- Datum, mm: x from mid-width, y from the inner end, z from the underside.
- Closes the top, sides and inner end of a plug-in power supply's earthed case and lets cooling air in above a card edge whose top is at z 5.6.
- Bay: case 68 × 40.5, ±0.5. Its key needs 3 × 3 free at the upper right, y 0–29.
- Base: wall faces x ±33.1; locating tongue 7.4 long, y 41.4, right; M3 flat screws at top (x 28.7, y 147.8), right (y 35, z 31.3) and left (y 15, z 8; y 160, z 8; y 180, z 20). Its rear panel, outer face y 186, is pulled rearward by 100 N.
- Fan: x −8.5 to 31.5, from y 157.2, top z 40.3.
- Latch inside the left wall: 2.5 rivets at y 111 and 132.5, z 25.5; 0.8 thick catch passes out at y 175–183, z 35.6. Its tail, equally thick and at the same height, passes out at the rear and swings in a notch in the base's panel, x −29.3 to −16, open at the top.
- Label 50 × 112 × 0.2 on top, not proud.
- 300,000 yearly.

Everything outside has to slide in the bay, so screws and rivets are countersunk and the label lies in a recess 0.25 mm deep. The part is 0.8 mm galvanised DX51D from a progressive die.

The fan stands 0.3 mm above the 40 mm top, so the sheet is cut away over it. At the front of the cut-out a lip rises at 8° to 40.5 mm and leads the bay's edge over the fan.

The upper right edge is folded down into a 3.3 mm step for the key. A 0.9 mm slit at its end frees the bend from the full-width top behind it. The inner end is a grille of 16 windows, 13.5 × 6 mm, which opens 1,290 mm² and keeps fingers out.

At the rear a 13.5 mm wide hook reaches down outside the base's panel with a 0.2 mm gap, so the panel bears on it when pulled. It ends at z 36.9, 0.5 mm above the latch's tail. Because of the tail's notch, only 7 mm of its width, x −16 to −9, meets the panel. The catch window leaves 0.5 mm above and below the catch.

The model, in CadQuery:

```python
"""Cover."""

import math
import cadquery as cq

W, L, H = 68, 186, 40
T, R = 0.8, 0.8  # sheet, inside bend radius
CORNER = 0.4  # radius of punched corners
RELIEF = T + R + 0.1  # a corner's notch just clears the bends
FIT = 0.1  # play a side between cover and base
COVER_X, BASE_X = W / 2 - T / 2, W / 2 - 1.5 * T - FIT  # middle planes of the side walls
SKIRT_Z = 27.4
HOOK_W = 13.5  # the cover's hook behind the outer panel
KEY_STEP, KEY_END, KEY_SLIT = 3.3, 29, 0.9  # the bay's key runs in this step
KEY_SEAM_Z = 33.8  # where the step's edge meets the skirt
SEAM = 0.25  # between folded edges that meet
TONGUE_Y, TONGUE_L = 41.4, 7.4  # the base's tongue that locates the cover
GRILLE_Z, GRILLE_AT = 6.2, (-2, 23.1)
WINDOW, WINDOW_PITCH = (13.5, 6), (14.75, 7.1)
RECESS, RECESS_Y, RECESS_DEPTH = (54.5, 125.5), 70.3, 0.25
CUT_X, CUT_Y = -9, 153.2  # the cover's cut-out for the fan
RAMP_W, RAMP_L, RAMP_R, RAMP_ANGLE = 38.6, 3.6, 3, 8  # the lip in front of the fan
TOP_SCREW = (28.7, 147.8)
LEFT_SCREWS = [(15, 8), (160, 8), (180, 20)]  # y, z
RIGHT_SCREW = (35, 31.3)  # y, z
CSK_DEPTH, SCREW_HEAD = 0.5, 5.2  # countersinks
FAN_AT = (11.5, 20.3)
LEAF_T = 0.8
CATCH_Z = 35.6
CATCH_Y = 183
CATCH_L = 7
RIVETS = [(111, 25.5), (132.5, 25.5)]
RIVET_HEAD = 3.6
LATCH_PLAY = 0.5


def at_x(x):
    """Sketch in y, z; the normal is +x."""
    return cq.Workplane("YZ", origin=(x, 0, 0))


def at_y(y):
    """Sketch in x, z; the normal is -y."""
    return cq.Workplane("XZ", origin=(0, y, 0))


def block(x, y, z):
    return cq.Workplane("XY", origin=(x[0], y[0], z[0])).box(x[1] - x[0], y[1] - y[0], z[1] - z[0], centered=False)


def folded(plane, middle_line, width, t=T, r=R):
    """Sheet that follows a middle line round its bends."""
    section = plane
    # up the left side of the line, then back along the other side
    for line, go in ((middle_line, cq.Workplane.moveTo), (middle_line[::-1], cq.Workplane.lineTo)):
        points = [cq.Vector(*p) for p in line]
        ways = [(b - a).normalized() for a, b in zip(points, points[1:])]
        sides = [cq.Vector(-u.y, u.x) * (t / 2) for u in ways]
        start, end = points[0] + sides[0], points[-1] + sides[-1]
        section = go(section, start.x, start.y)
        for p, u, v, m, n in zip(points[1:], ways, ways[1:], sides, sides[1:]):
            setback = (r + t / 2) * math.tan(u.getAngle(v) / 2)
            a, b = p - u * setback + m, p + v * setback + n
            section = section.lineTo(a.x, a.y).tangentArcPoint((b.x, b.y), relative=False)
        section = section.lineTo(end.x, end.y)
    return section.close().extrude(width)


def punched_corners(sheet, t=T):
    """The outline's corners, but for those in the tight reliefs at the bends."""
    tight = {v.toTuple() for e in sheet.edges().vals() if e.Length() < CORNER for v in e.Vertices()}
    return sheet.edges().filter(
        lambda e: e.geomType() == "LINE"
        and abs(e.Length() - t) < 1e-4
        and tight.isdisjoint([v.toTuple() for v in e.Vertices()])
    )


def make_ramp():
    """The lip that leads the bay's edge over the fan."""
    top, root, rise = H - T / 2, CUT_Y + 0.3, math.radians(RAMP_ANGLE)
    tip = (root + RAMP_L * math.cos(rise), top + RAMP_L * math.sin(rise))
    ramp = folded(at_x(FAN_AT[0] - RAMP_W / 2), [(root - 2, top), (root, top), tip], RAMP_W)
    return punched_corners(ramp).filter(lambda e: e.Center().y > root).fillet(RAMP_R)


top, key_x, key_z = H - T / 2, COVER_X - KEY_STEP, H - T / 2 - KEY_STEP
left_wall, skirt = [(-COVER_X, T / 2), (-COVER_X, top)], (W / 2 - T, W / 2)
inner, hook_y = W / 2 - KEY_STEP - RELIEF, L + T / 2 + 2 * FIT

cover = folded(at_y(L), left_wall + [(CUT_X, top)], L)
cover = cover.union(folded(at_y(CUT_Y), left_wall + [(COVER_X, top), (COVER_X, SKIRT_Z)], CUT_Y - KEY_END - KEY_SLIT))
# keying step; the skirt runs on under it to the front
cover = cover.union(
    folded(
        at_y(KEY_END),
        left_wall + [(key_x, top), (key_x, key_z), (COVER_X, key_z), (COVER_X, KEY_SEAM_Z + SEAM)],
        KEY_END,
    )
)
cover = cover.union(block(skirt, (0, KEY_END + KEY_SLIT), (SKIRT_Z, KEY_SEAM_Z)))
cover = cover.union(block((CUT_X, inner), (KEY_END, KEY_END + KEY_SLIT), (H - T, H)))  # a slit frees the step's upper bend
# the base's tongue fills this slot flush
cover = cover.cut(
    block(
        (BASE_X - T / 2 - FIT / 2, W / 2),
        (TONGUE_Y - (TONGUE_L + FIT) / 2, TONGUE_Y + (TONGUE_L + FIT) / 2),
        (H - RELIEF, H),
    )
)
# grille
cover = cover.cut(block((-W / 2, W / 2), (0, RELIEF), (H - RELIEF + 0.05, H)))
cover = cover.union(
    folded(at_x(-W / 2 + RELIEF), [(5, top), (T / 2, top), (T / 2, GRILLE_Z)], W / 2 - RELIEF + inner)
)
cover = cover.union(block((-W / 2 + T + SEAM, W / 2 - KEY_STEP - T - SEAM), (0, T), (GRILLE_Z, H - RELIEF)))
cover = cover.union(block((0, W / 2 - T - SEAM), (0, T), (GRILLE_Z, H - KEY_STEP - T - R)))
cover = cover.union(make_ramp())
# hook that takes the handle's pull from the outer panel, and roofs the latch's tail
cover = cover.cut(block((CUT_X - HOOK_W - 1, CUT_X), (L - R - 0.5, L), (H - T, H)))
cover = cover.union(
    folded(at_x(CUT_X - HOOK_W), [(L - 5, top), (hook_y, top), (hook_y, CATCH_Z + LEAF_T + LATCH_PLAY)], HOOK_W)
)
# window for the catch
cover = cover.cut(
    block(
        (-W / 2, -W / 2 + T),
        (CATCH_Y - CATCH_L - 1.5, CATCH_Y + 0.8),
        (CATCH_Z - LATCH_PLAY, CATCH_Z + LEAF_T + LATCH_PLAY),
    )
)
cover = punched_corners(cover).filter(lambda e: abs(e.Center().z - KEY_SEAM_Z) > 2 * SEAM).fillet(CORNER)

window = cq.Workplane("XY").rect(*WINDOW).extrude(T).edges("|Z").fillet(0.6).val()
cover = cover.cut(
    cq.Workplane("XZ", origin=(GRILLE_AT[0], T, GRILLE_AT[1]))
    .rarray(*WINDOW_PITCH, 4, 4)
    .eachpoint(lambda at: window.moved(at), True)
)

# recess for the label
label = cq.Sketch().rect(*RECESS).vertices().fillet(1)
cover = cover.union(
    cq.Workplane("XY", origin=(0, RECESS_Y, H - T)).placeSketch(label).extrude(-RECESS_DEPTH, taper=45)
)
cover = cover.cut(
    cq.Workplane("XY", origin=(0, RECESS_Y, H)).placeSketch(label).extrude(-RECESS_DEPTH, taper=45)
)

# the case screws and rivets: on the cover's outside, z pointing out
top_side = cq.Workplane("XY", origin=(0, 0, H))
right_side = cq.Workplane("YZ", origin=(W / 2, 0, 0))
left_side = cq.Workplane("ZY", origin=(-W / 2, 0, 0))
for side, points, head in (
    (top_side, [TOP_SCREW], SCREW_HEAD),
    (right_side, [RIGHT_SCREW], SCREW_HEAD),
    (left_side, [(z, y) for y, z in LEFT_SCREWS], SCREW_HEAD),
    (left_side, [(z, y) for y, z in RIVETS], RIVET_HEAD),
):
    cover = cover.copyWorkplane(side).pushPoints(points).cskHole(head - 2 * CSK_DEPTH, head, 90, T)

result = cover
```
